If a pressure cooker's normal outlet blocks, steam must leave through this part at 120 to 160 kPa. It passes up through an 8.2 mm hole in the 1.5 mm lid and clamps it against a casing above, by an M8 × 1 thread. Taking the lid's upper face as datum, a valve rod with a 90 degree cone closes on it at 8 mm height, pressed down by 1.73 N of spring and 0.02 N of its own weight. The rod's 2.2 mm pin hangs down through it to 6.5 mm below the datum, where a finger must reach it to try the valve. Under the lid it is sealed by an O-ring of 8 mm bore and 1.5 mm cord. It must unscrew from inside the lid for cleaning and stand steam, salt and acids; 300,000 a year.

The opening pressure fixes the bore: 1.75 N over a 4 mm circle, 12.6 mm², is 139 kPa, the middle of the band. The sharp upper edge of the bore is the seat. With the 2.2 mm pin inside, 8.8 mm² stays free for steam.

The part is shaped like a hollow sealing screw in stainless 304. It is cold headed, the thread is rolled, and the bore is drilled and reamed from the seat's end, so that the edge is clean and round.

The head is a hexagon 14 mm across flats, for a spanner inside the lid. It is 4 mm thick and ends 5.5 mm below the datum, so the pin stands out 1 mm for the finger. A groove 1.2 mm deep under the head squeezes the O-ring by 20%, while the rim outside it bears metal to metal on the lid and sets that squeeze however hard the screw is tightened.

The part in FreeCAD (millimetres):

```python
"""Safety seat."""

import FreeCAD as App
import Part
from FreeCAD import Vector
from math import cos, pi, sin, sqrt

LID_T = 1.5
SAFETY_SEAL = (8, 1.5, 1.2)
SEAT_D = 4
THREAD = 8
SAFETY_HEX = 14
SAFETY_SEAT = 8
SAFETY_FOOT = -LID_T - 4


def spun(corners):
    points = [Vector(r, 0, z) for r, z in corners]
    face = Part.Face(Part.makePolygon(points + points[:1]))
    return face.revolve(Vector(0, 0, 0), Vector(0, 0, 1), 360)


def hexagon(across, z0, z1):
    r = across / sqrt(3)
    points = [Vector(r * cos(i * pi / 3), r * sin(i * pi / 3), z0) for i in range(6)]
    return Part.Face(Part.makePolygon(points + points[:1])).extrude(Vector(0, 0, z1 - z0))


def seal_groove(bore, cord, depth):
    """Corners of an O-ring's groove under a head, outward from the shank; the head's rim at z = 0 bears on the lid."""
    return [(bore / 2, depth), (bore / 2 + 1.35 * cord, depth), (bore / 2 + 1.35 * cord, 0)]


SEAT_GROOVE = [(r, -LID_T - z) for r, z in seal_groove(*SAFETY_SEAL)]

seat = (
    hexagon(SAFETY_HEX, SAFETY_FOOT, -LID_T)
    .cut(spun([*SEAT_GROOVE, (THREAD / 2, -LID_T)]))
    .fuse(spun([(0, -LID_T), (THREAD / 2, -LID_T), (THREAD / 2, SAFETY_SEAT - 0.8), (THREAD / 2 - 0.8, SAFETY_SEAT), (0, SAFETY_SEAT)]))
    .cut(Part.makeCylinder(SEAT_D / 2, SAFETY_SEAT - SAFETY_FOOT, Vector(0, 0, SAFETY_FOOT)))
    .removeSplitter()
)

result = seat
Part.show(result)
```
